Two toothed discs side by side drive each track of a small robot. This is the one nearer the motor. Datum: its axis, with angles from the hub's flat.

- Hub: a 10 mm stem with a flat 4 mm from the axis. It drives the disc with up to 0.60 N m.
- Second disc: 20 mm away, on three M3 spacers 11 mm from the axis, at 60, 180 and 300 degrees. Both discs' teeth must line up when they are assembled.
- Track: pins 9.5 mm apart, in round knuckles 3.2 mm across. The teeth enter windows 3 mm wide, with 6.3 mm between knuckles. One turn moves 14 pitches.
- Track pull: 28 N, at times on a single tooth.
- Number needed: 4,000 a year, at a low tooling cost.

Fourteen pitches of 9.5 mm put the pins on a radius of 4.75 / sin(180°/14) = 21.3 mm. The gaps between teeth go down to 19.4 mm, so a loaded knuckle of 1.6 mm radius can settle 0.3 mm inside that circle and let the next one drop in.

The teeth are 3 mm wide at the root and 2 at the tip, with rounded corners, on a 45 mm disc. If one tooth takes all 28 N, it sees 28 × 1.75 / 3 = 16 MPa. Sheet of 2 mm therefore does, and leaves 0.5 mm on each side in the track's windows.

I laser cut it from 5052 and anodise it; 4,000 a year don't justify a die. Teeth, spacer holes and bore come from one set-up. The bore is D-shaped, with 0.1 mm of play on the hub. A 2 mm index hole lines up the two discs, and three windows save weight.

The model, in FreeCAD:

```python
"""Inner sprocket."""

import math
import FreeCAD as App
import Part
from FreeCAD import Vector

SHEET = 2  # the disc's thickness
DISC_HOLE = 3.2
TEETH = 14
SPROCKET_D = 45
SPROCKET_BOLT_R = 11
TOOTH_ROOT, TOOTH_BASE, TOOTH_TIP, TOOTH_RADII = 19.6, 3, 2, (1.5, 0.9)  # a loaded knuckle seats just inside the pitch circle, so the next one drops in
SPROCKET_WINDOW_RS, SPROCKET_WINDOW_SPAN = (10, 15.8), 58
INDEX_HOLE, INDEX_R, INDEX_ANGLE = 2, 16, -45  # lines up the teeth of both discs
HUB_STEM = 10
HUB_FLAT = 4
HUB_PLAY = 0.1


def polar(r, angle, about=(0, 0)):
    return about[0] + r * math.cos(math.radians(angle)), about[1] + r * math.sin(math.radians(angle))


def bearing_to(a, b):
    return math.degrees(math.atan2(b[1] - a[1], b[0] - a[0]))


def tangent_way(a, b):
    """The outward normal of the tangent from arc a to arc b."""
    return bearing_to(a, b) - 90 + math.degrees(math.asin((a[2] - b[2]) / math.dist(a[:2], b[:2])))


def wrap(arcs):
    """The face inside arcs (x, y, radius) that are joined by their tangents, counter-clockwise; radius 0 is a corner."""
    ways = [tangent_way(a, b) for a, b in zip(arcs, arcs[1:] + arcs[:1])]
    edges = []
    for a, b, before, after in zip(arcs, arcs[1:] + arcs[:1], ways[-1:] + ways, ways):
        if a[2]:
            turn = (after - before) % 360 if a[2] > 0 else -((before - after) % 360)
            edges.append(Part.Arc(*(Vector(*polar(a[2], before + turn * k / 2, a)) for k in range(3))).toShape())
        edges.append(Part.LineSegment(Vector(*polar(a[2], after, a)), Vector(*polar(b[2], after, b))).toShape())
    return Part.Face(Part.Wire(edges))


def rounded(corners):
    """The face inside corners (x, y, radius), counter-clockwise."""
    arcs = []
    for a, b, c in zip(corners[-1:] + corners, corners, corners[1:] + corners[:1]):
        turn = (bearing_to(b, c) - bearing_to(a, b) + 180) % 360 - 180
        r = math.copysign(b[2], turn)
        arcs.append((*polar(r / math.cos(math.radians(turn / 2)), bearing_to(a, b) + turn / 2 + 90, b), r))
    return wrap(arcs)


def sprocket_blank():
    tooth = [(TOOTH_ROOT, -TOOTH_BASE / 2, TOOTH_RADII[0]), (SPROCKET_D / 2, -TOOTH_TIP / 2, TOOTH_RADII[1])]
    tooth += [(x, -y, r) for x, y, r in reversed(tooth)]
    (inner, outer), half = SPROCKET_WINDOW_RS, SPROCKET_WINDOW_SPAN / 2
    window = [*[(*polar(outer, half * k / 3), 0.8) for k in (-3, -1, 1, 3)], (*polar(inner, half), 0.8), (inner, 0, inner), (*polar(inner, -half), 0.8)]
    up = Vector(0, 0, SHEET)
    blank = rounded([(*polar(math.hypot(x, y), bearing_to((0, 0), (x, y)) + 360 * k / TEETH), r) for k in range(TEETH) for x, y, r in tooth]).extrude(up)
    opening = rounded(window).extrude(up)
    cuts = [opening.rotated(Vector(0, 0, 0), Vector(0, 0, 1), angle) for angle in (0, 120, 240)]
    for angle in (60, 180, 300):
        cuts.append(Part.makeCylinder(DISC_HOLE / 2, SHEET, Vector(*polar(SPROCKET_BOLT_R, angle))))
    cuts.append(Part.makeCylinder(INDEX_HOLE / 2, SHEET, Vector(*polar(INDEX_R, INDEX_ANGLE))))
    return blank.cut(cuts)


def inner_sprocket_blank():
    r = HUB_STEM / 2 + HUB_PLAY
    bore = Part.makeCylinder(r, SHEET)  # keyed on the hub's flat
    bore = bore.cut(Part.makeBox(r, 2 * r, SHEET, Vector(HUB_FLAT + HUB_PLAY, -r, 0)))
    return sprocket_blank().cut(bore)


result = inner_sprocket_blank()
Part.show(result)
```
